At the top of a steep platform stair the handrail must begin early enough for someone stepping off the platform, and without an open tube end. Design that beginning; each side of the stair has one, so 80 a year.

Use the stair's own directions: x down the slope from its upper hinge, z square to the slope from the stringer's top edge. The straight handrail, a 42.4 x 3.2 mm tube, starts at x = 75 and z = 650. The first post, also 42.4 mm, has its axis at x = 115. A knee rail passes through that post at z = 310 and ends flush with its uphill side.

The stair swings from 45 to 52° as the platform rises. A leg of the platform's railing stands 87 mm beside the handrail's plane, measured between axes. Allow a sideways pull of 300 N at the uphill tip. It never has to come off.

The rail has to reach uphill past its first post and come back to it, so that no open end can catch a sleeve. A single bent tube does this. From the handrail it runs straight up the slope, turns through about 165° and returns to the post at knee-rail height, z = 310. There it is coped to the 42.4 mm post and welded all round. An end cut square at x = 88 would all but touch the post at its top edge but stand 11 mm off at the bottom, where a sleeve could still catch and no sound weld could be laid.

The lower leg's axis meets the post's at z = 305, a little under the knee rail's. The knee rail is a 33.7 mm tube with a square end, which stands up to 8 mm out of the post's round sides. At this height the leg's 36 mm bore passes over that end with 0.8 mm to spare. That leaves no room for a weld bead, so the knee rail is welded to this post on its downhill side only.

It is the handrail's own S235 tube, 42.4 x 3.2 mm, so the butt weld joins equal walls and the hand feels no step. The bend has a 65 mm radius. Its legs are therefore at least 86 mm apart inside, enough for a hand.

The tip's centre line reaches x = −730. A 300 N pull there has a lever of 805 mm to the butt weld. Even if the upper leg carried it alone, the stress would be 300 × 805 / 3594 = 67 N/mm², and the lower leg, welded to the post, shares the load.

The bend lies in the handrail's own plane, which keeps the tube about 45 mm clear of the platform's railing leg while the stair swings.

The model, in OpenSCAD:

```openscad
// Handrail nose.

$fn = 192;

TOP_TUBE = [42.4, 3.2];  // outer diameter, wall
RAIL_BEND = 65;
STAIR_RAIL_H = 650;
STAIR_RAIL_MID = 310;
STAIR_RAIL_NOSE = -1150;
STAIR_POSTS = [for (k = [0:6]) 115 + 885 * k];
HANDRAIL_X = [STAIR_POSTS[0] - 40, STAIR_POSTS[6] - 200];  // the bent nose and foot are butt-welded on, since a tube is 6 m long
HANDRAIL_NOSE_RUN = [
    [STAIR_POSTS[0], 0, STAIR_RAIL_MID - 5],  // on the post's axis, and so low that the leg's bore passes over the knee rail's end
    [STAIR_RAIL_NOSE, 0, STAIR_RAIL_H],
    [HANDRAIL_X[0], 0, STAIR_RAIL_H]
];
eps = 0.01;

points = HANDRAIL_NOSE_RUN;
tube = TOP_TUBE;
radius = RAIL_BEND;

slope = atan2(points[1].z - points[0].z, points[0].x - points[1].x);
setback = radius / tan(slope / 2);  // from the corner to where the bend starts

// a straight leg from an open end to the bend, lengthened by over at the open end
module leg(start, tilt, r, over) {
    translate(start)
        rotate([0, tilt, 0])
            translate([0, 0, -over])
                cylinder(r = r, h = norm(points[1] - start) - setback + over + eps);
}

module bend(r) {
    translate(points[1] + [setback, 0, -radius])
        rotate([90, 0, 0])
            rotate([0, 0, 90])
                rotate_extrude(angle = 180 - slope)
                    translate([radius, 0])
                        circle(r = r);
}

module run(r, over = 0) {
    leg(points[0], slope - 90, r, over);
    bend(r);
    leg(points[2], -90, r, over);
}

difference() {
    run(tube[0] / 2);
    run(tube[0] / 2 - tube[1], over = 1);
    translate([STAIR_POSTS[0], 0, 0])
        cylinder(d = tube[0] + 0.1, h = STAIR_RAIL_H);  // the lower leg is coped to the first post
}
```
